Behind its low nose, a transport robot's cover steps up to a higher middle part. This upright wall closes the step. 300 a year.

Measured from the turntable's axis, y rearward, z above the floor:
- The wall joins a top cover at z 181 and ends at z 245. It spans x ±313.
- At its sides it is screwed with two M4 screws, at x ±232, z 234, to chassis plates whose front edges lie at y −143.5.
- A lift guard, round at the front with a 223.5 mm outer radius, slides up and down 60 mm behind the wall. It reaches further forward than the chassis plates.
- No finger may enter between guard and wall, and they must not touch.
- The top cover is cut to follow the wall, and both are welded.
- Two flat corner plates, 1.5 mm thick and flush with the wall's top, are welded to its back from x ±179 to ±226.5. They fill the corners between wall, side panels and guard, and end 3.5 mm from the guard.

A straight wall would have to stand ahead of the guard, at y −227 or more, and would leave a wide open gap at both sides. So the wall lies flat against the chassis plates and bows out only round the guard.

The bow has an inner radius of 227 mm. That leaves 3.5 mm to the guard: too narrow for a finger, and enough for a welded cover's errors. Behind the flat ends the gap widens to about 45 mm, and there the corner plates must close it. The arc doesn't run straight into the flat ends. It leaves at 45° over a straight piece of about 23 mm, which gives the press brake a flat beside each bend.

The wall is 64 mm high, in 1.5 mm aluminium 5052 like the cover it is welded to. It is laser-cut, rolled in the middle and bent to both sides. The two 4.5 mm screw holes lie in the flat ends, against the chassis. Long edges are broken by hand in the flat, since the blank won't fit a tumbler.

The part in OpenSCAD (millimetres):

```openscad
// Step wall.

$fn = 360;

HALF_W = 313;
SKIN = 1.5;  // sheet thickness and inner bend radius
NOSE_Z = 181;
HUMP_Z = 245;
SEAM_Y = 143.5;  // front and rear covers end here
HATCH_X = 227;
COLLAR_R = HATCH_X + SKIN;  // the step wall bows out round the lift guard
WALL_X = 228;
WALL_T = 8;
COVER_SCREW_X = WALL_X + WALL_T / 2;
FRONT_SCREW_Z = 234;
CLEAR_M4 = 4.5;
SIDES = [-1, 1];
EPS = 0.1;

// Centres of the two small bends, in front of the wall
BEND_Y = SEAM_Y + 2 * SKIN;
BEND_X = (COLLAR_R + SKIN) * sqrt(2) - BEND_Y;

function arc(centre, r, from, to) =
    let (n = ceil(abs(to - from) * $fn / 360))
    [for (i = [0:n])
        let (a = from + (to - from) * i / n)
        centre + r * [cos(a), sin(a)]];

function reversed(points) = [for (i = [len(points) - 1:-1:0]) points[i]];

// The step wall's plan, so far behind its front face. The collar leaves the wall at 45 degrees.
function step_line(inset) =
    let (y = SEAM_Y + SKIN - inset)
    concat(
        [[-HALF_W, -y]],
        arc([-BEND_X, -BEND_Y], SKIN + inset, 90, 45),
        arc([0, 0], COLLAR_R - inset, 225, 315),
        arc([BEND_X, -BEND_Y], SKIN + inset, 135, 90),
        [[HALF_W, -y]]
    );

module front_cover_screws() {
    for (i = SIDES)
        translate([i * COVER_SCREW_X, -SEAM_Y - SKIN - EPS, FRONT_SCREW_Z])
            rotate([-90, 0, 0])
                cylinder(d = CLEAR_M4, h = 5 + EPS);
}

difference() {
    translate([0, 0, NOSE_Z])
        linear_extrude(HUMP_Z - NOSE_Z)
            polygon(concat(step_line(0), reversed(step_line(SKIN))));
    front_cover_screws();
}
```
